Before a cable arm is plugged in, its rail tab should stand turned outward and not flop about. A spring on the tab's hinge does this.

- It goes round an upright 3.65 mm pin, in a gap 16 mm high.
- One side is the hinge leaf: its sheet begins 7 mm from the axis, with the near face 1.9 mm to the side.
- The other is the tab's blade, whose near face lies 5.5 mm to the side. A leg must reach it about 10 mm from the axis.
- At rest the tab stands 16 degrees outward on a stop. The rail can turn it 32 degrees inward from there.
- Torque: at least 8 N mm at rest, to beat hinge friction, and below 40 N mm at the far end.
- 100,000 a year, in air at up to 60 °C.

Little torque over a fair angle asks for thin wire and many turns. I use 0.8 mm stainless spring wire, coiled at 5 mm mean diameter. The inside is then 4.2 mm, which leaves 0.55 mm over the pin for the coil to tighten as it winds.

About 11 turns give 190,000 × 0.8⁴ / (64 × 5 × 10.9) = 22 N mm per radian. Wound up by 30 degrees at rest, the spring holds the tab with 12 N mm. With the tab 32 degrees further in, it gives 24 N mm and bends the wire to about 480 MPa, which is mild for spring wire.

The model shows the spring free, as it is coiled, with its legs 127 degrees apart on the side where they bear. Fitted with the tab at rest, they stand 157 degrees apart. Coiled to that shape, it would give 0 N mm at rest instead of the 8 needed. Spreading the legs by 30 degrees to fit it takes the coil from 10.85 turns to 10.93.

The pitch of 1.1 mm leaves gaps between the turns, so they don't rub, and the coil is about 13 mm long in its 16 mm gap. Straight 10 mm legs bear on leaf and blade, so neither needs a hole.

The model, in FreeCAD:

```python
"""Rack spring, drawn in its free form; fitted with the tab at rest, it is wound up by 30 degrees."""

import FreeCAD as App
import Part
from FreeCAD import Vector
from math import asin, atan2, degrees, hypot

END_T = 1.9
END_BORE = 3.8
LEAF_KNUCKLE = END_BORE / 2 + END_T
LEAF_WINDOW = 7
BLADE_Y = 5.5
RACK, SERVER = 1, -1  # the side of its pin on which each blade lies
TAB_SWING = {RACK: 16, SERVER: 30}  # to either side of its leaf
LATCH_T = 0.46
WIRE, COIL_R, COILS, COIL_PITCH, LEG = 0.8, 2.5, 11, 1.1, 10
PRELOAD = 30  # degrees that the spring is wound up at rest in the rack hinge


def leaf_faces(side):
    """How far the leaf's inner and outer faces lie outward of the tab pin."""
    return sorted((side * END_BORE / 2, side * LEAF_KNUCKLE))


def spring_path(side):
    """The leg on the leaf (its heading) and the angle that the coils wind."""
    inner, reach = leaf_faces(side)[0], COIL_R + WIRE / 2
    seat = BLADE_Y - (LATCH_T if side == SERVER else 0)
    on_leaf = degrees(atan2(inner, LEAF_WINDOW) - asin(reach / hypot(inner, LEAF_WINDOW)))
    on_tab = degrees(atan2(reach, LEG) - asin(seat / hypot(reach, LEG))) - TAB_SWING[side]
    wound = 360 * COILS + on_tab - on_leaf
    return on_leaf, wound


side = RACK

on_leaf, wound = spring_path(side)
height = COIL_PITCH * (wound - PRELOAD) / 360  # wound is as fitted, with the tab at rest
coil = Part.makeHelix(COIL_PITCH, height, COIL_R)
coil.Placement = App.Placement(
    Vector(0, 0, -height / 2), App.Rotation(Vector(0, 0, 1), on_leaf + 90)
)
path = coil.Edges[0]
start = path.valueAt(path.FirstParameter)
tangent = path.tangentAt(path.FirstParameter)
profile = Part.Wire(Part.Circle(start, tangent, WIRE / 2).toShape())
spring = Part.Wire(path).makePipeShell([profile], True, True)

ends = [face for face in spring.Faces if isinstance(face.Surface, Part.Plane)]
for end in ends:
    normal = end.normalAt(0, 0)
    heading = Vector(normal.x, normal.y, 0).normalize()
    spring = spring.fuse(end.extrude(heading * LEG))

result = spring
Part.show(result)
```
